Behind the drawers of a tool cabinet a flat lock bar, 2 mm thick and 11 mm deep from front to back, rises 8.2 mm to lock. This part guides it and takes the 300 N pull of a locked drawer. Heights are from the cabinet's underside, sideways positions from its middle. The bar stands 9 mm to one side. Its two hooks, 10 mm high, point forward, with upper edges at 24.3 and 129.3 mm when open. A crank of 5 mm wire, 9 mm in radius, swings a quarter turn about an axis 241 mm up in the middle, from the bar's side to the top. The part is riveted to the cabinet's back with 4 mm rivets at 43 mm either way, 9.1 and 249.1 mm up; floor and roof leave 255.8 mm between them. 1,000 a year, in damp air.

A hat section over the bar holds it to the cabinet's back and reaches all four rivets. It is 2 mm mild steel, 252 mm tall, with a passage 12 mm deep, so the 11 mm bar has room to slide.

A pull near mid-height bends the hat between rivets 240 mm apart: 300 N x 240 / 4 = 18 N m, which gives under 30 MPa in a section 14 mm deep. The load leaves at the rivets, next to floor and roof.

Each hook comes through a window 3 mm wide, which also guides the bar sideways. The windows are 23.2 mm high: the hook, its lift and 2.5 mm spare at each end. A notch at the top clears the crank. The rivet holes are slotted by 1 mm sideways.

It is laser cut, folded, tumbled and zinc plated. Powder would wear off where the bar slides.

CAD program (CadQuery, mm):

```python
"""Lock guide."""

from math import radians, sin, tan
import cadquery as cq

MEDIUM = 2
LIGHT = 1.2
LAP = 15
RIVET_HOLE = 4.3
RAIL = 32
RAIL_Z = 257
ROOF_Z = RAIL_Z + LIGHT
DEEP = 100
DRAWER_GAP = 5
FLOORS = (RAIL + DEEP + 2 * DRAWER_GAP, RAIL + DRAWER_GAP)
ROD_D = 5
THROW = 9
PAST_CENTRE = 5
PIN_Z = THROW * sin(radians(PAST_CENTRE))
LIFT = THROW - PIN_Z
GUIDE_W = 44
GUIDE_D = 14
GUIDE_H = 252
GUIDE_RIVETS = (86, 240)
BAR_Y = THROW
BAR_PLAY = 0.5
HOOK_H = 10
HOOK_PLAY = 2.5
HOOKS = [floor - MEDIUM - HOOK_PLAY - LIFT for floor in FLOORS]  # upper edges of their arms, when open


def both_sides(*points):
    """A symmetric section from its right half."""
    return [(-u, v) for u, v in reversed(points)] + list(points)


crown, flank = GUIDE_W / 2, GUIDE_D - MEDIUM
end = crown + flank + LAP
miter = MEDIUM * tan(radians(45 / 2))  # shift of the 45 degree bends across the sheet
back = both_sides((crown, flank), (crown + flank, 0), (end, 0))
front = both_sides((crown + miter, GUIDE_D), (crown + flank + miter, MEDIUM), (end, MEDIUM))

guide = (
    cq.Workplane("YX", origin=(0, 0, ROOF_Z / 2))
    .polyline(back + front[::-1])
    .close()
    .extrude(GUIDE_H / 2, both=True)
)
# inside radii of the bends, then outside radii
guide = (
    guide.edges("|Z")
    .edges(cq.selectors.BoxSelector((MEDIUM / 2, 1 - end, 0), (GUIDE_D - MEDIUM / 2, end - 1, ROOF_Z)))
    .fillet(MEDIUM)
)
guide = guide.edges("(|Z and (<X or >X)) exc (<Y or >Y)").fillet(2 * MEDIUM)

hook_slots = (
    cq.Workplane("YZ")
    .pushPoints([(BAR_Y, z + (LIFT - HOOK_H) / 2) for z in HOOKS])
    .rect(MEDIUM + 2 * BAR_PLAY, HOOK_H + LIFT + 2 * HOOK_PLAY)
    .extrude(GUIDE_D)
)
# the crank swings in this notch
notch = (
    cq.Workplane("YZ")
    .center(THROW / 2, RAIL_Z)
    .rect(THROW + 2 * ROD_D, RAIL + 2 * ROD_D)
    .extrude(GUIDE_D)
    .edges("|X")
    .fillet(2)
)
rivet_slots = (
    cq.Workplane("YZ")
    .center(0, ROOF_Z / 2)
    .rarray(*GUIDE_RIVETS, 2, 2)
    .slot2D(1 + RIVET_HOLE, RIVET_HOLE)
    .extrude(GUIDE_D)
)

result = guide.cut(hook_slots).cut(notch).cut(rivet_slots)
```
